Design the rotating plug of a gas selector. Four go in each cabinet, 1,200 a year.

It sits in an aluminium bore 18 mm across and 11 mm deep, with a chamfered mouth. A 1.5 mm panel covers the mouth and has a 12 mm hole on the same axis. Dry gas at up to 2 bar enters through a 2.5 mm hole in the middle of the bore's floor. Two outlets leave the floor 5.3 mm either side of the axis. Each has an O-ring, 2.5 x 1.5, in a seat 5.5 mm wide and 1.1 mm deep.

Turned one way, the plug opens one outlet; half a turn on, the other; at a quarter turn both are shut. No gas may escape to the front. The user turns it from the front with a screwdriver and must see which side is open.

The plug has to seal round its body and on its end face, and it turns against rubber. I turn it from 316L, which slides on the O-rings without a coating that could wear.

The body is 17.92 mm across. A 15.5 mm groove takes a 1.5 mm O-ring, squeezed 17% in the 18 mm bore. Gas pushes the plug out with 0.2 x 254 = 51 N, and its shoulder rests behind the panel's 12 mm hole. The body is 10.9 mm long, so in that position 1.2 mm is left for each seat ring: 20% squeeze.

Gas enters a 3 mm bore in the end face, crosses through a 2.5 mm hole and leaves through another, 5.3 mm off the axis. The plain face shuts the other seat, or both at a quarter turn.

An 11.5 mm stem stands 1.5 mm proud of the panel, with a slot 1.5 mm wide and deep. A small dimple beside the slot marks the open side.

The model, in CadQuery:

```python
"""Selector."""

import cadquery as cq

SELECTOR_D = 18
SELECTOR_DEPTH = 11
SEAT_Y = 5.3
GAS_WAY = 2.5
PLUG_GROOVE = 15.5


def turned(*profile):
    """Revolves (diameter, z) corners, closed along the axis."""
    points = [(0, profile[0][1]), *[(d / 2, z) for d, z in profile], (0, profile[-1][1])]
    return cq.Workplane("XZ").polyline(points).close().revolve(360, (0, 0, 0), (0, 1, 0))


SELECTOR_TOP, SELECTOR_SLOT = 3, 1.5


def selector_blank():
    """Gas enters at the middle of its end face and leaves over one seat; the face shuts the other, or both."""
    d, end = SELECTOR_D - 0.08, 0.05 - SELECTOR_DEPTH
    plug = turned((d - 1, end), (d, end + 0.5), (d, -4), (PLUG_GROOVE, -4), (PLUG_GROOVE, -2), (d, -2), (d, -0.05), (11.5, -0.05),
                  (11.5, SELECTOR_TOP - 0.5), (10.5, SELECTOR_TOP))
    bore = cq.Workplane("XY", origin=(0, 0, end)).circle(3 / 2).extrude(-5.5 - end)
    return plug.cut(bore)


slot = (
    cq.Workplane("XY", origin=(0, 0, SELECTOR_TOP - SELECTOR_SLOT))
    .box(SELECTOR_SLOT, 14, SELECTOR_SLOT, centered=(True, True, False))
)
side_hole = cq.Workplane("XZ", origin=(0, SELECTOR_D / 2, -7)).circle(GAS_WAY / 2).extrude(SELECTOR_D / 2)
seat_hole = cq.Workplane("XY", origin=(0, SEAT_Y, -SELECTOR_DEPTH)).circle(GAS_WAY / 2).extrude(4)
countersink = cq.Workplane(
    obj=cq.Solid.makeCone(3.1 / 2, 0, 3.1 / 2, pnt=cq.Vector(0, SEAT_Y, -SELECTOR_DEPTH), dir=cq.Vector(0, 0, 1))
)
dimple = cq.Workplane("XY", origin=(2.3, 3.3, SELECTOR_TOP)).circle(1.5 / 2).extrude(-0.5)  # the dimple marks the open side

result = (
    selector_blank()
    .cut(slot)
    .cut(side_hole)
    .cut(seat_hole)
    .cut(countersink)
    .cut(dimple)
)
```
